Two front servos tilt and lift the swashplate of a model helicopter. This rod joins two snap-on ball links to carry each servo's push and pull.

- Ball centres: 64.5 mm apart with all controls in the middle.
- Each link is nylon. Its end face lies 15 mm from its ball's centre and has an M2.5 right-hand thread, 7 mm long.
- At least 4.5 mm of thread must be engaged in each link.
- The owner sets the length by unsnapping a link and turning it, by at least 1 mm at each end.
- Force: 28 N in either direction, with the servo stalled.
- No visible bending or rust in outdoor use.

Quantity: 4,000 a year.

The distance between balls fixes the length. A 46 mm rod leaves 9.2 mm from each ball to the rod's end, so each end sits 5.8 mm deep in its link. About 1.2 mm of link thread is left beyond it for shortening the rod, and each link can be turned out as far before less than 4.5 mm holds.

Each end is threaded for 8 mm, so about 2 mm shows outside the link and the link can be turned further on.

I roll the threads instead of cutting them. Rolling pushes metal up from the blank, so an M2.5 thread starts from wire of its pitch diameter, 2.2 mm. The plain middle then needs no machining, and there is no cut notch where the thread ends.

Buckling is no concern. Over 64.5 mm a 2.2 mm steel wire holds π² × 193,000 × 1.15 / 64.5² = 527 N, against 28 N. The wire is 304 stainless, straightened and cut to length, and needs no coating.

The model, in CadQuery:

```python
"""Servo rod."""

import cadquery as cq

ROD_WIRE = 2.2
ROD_THREAD = 8
ROD_LENGTH = 46


def threaded_wire(length, wire, d, thread):
    return (
        cq.Workplane("XZ")
        .polyline([
            (0, 0), (d / 2, 0), (d / 2, thread), (wire / 2, thread),
            (wire / 2, length - thread), (d / 2, length - thread), (d / 2, length), (0, length),
        ])
        .close()
        .revolve(360, (0, 0), (0, 1))
    )


result = threaded_wire(ROD_LENGTH, ROD_WIRE, 2.5, ROD_THREAD)
```
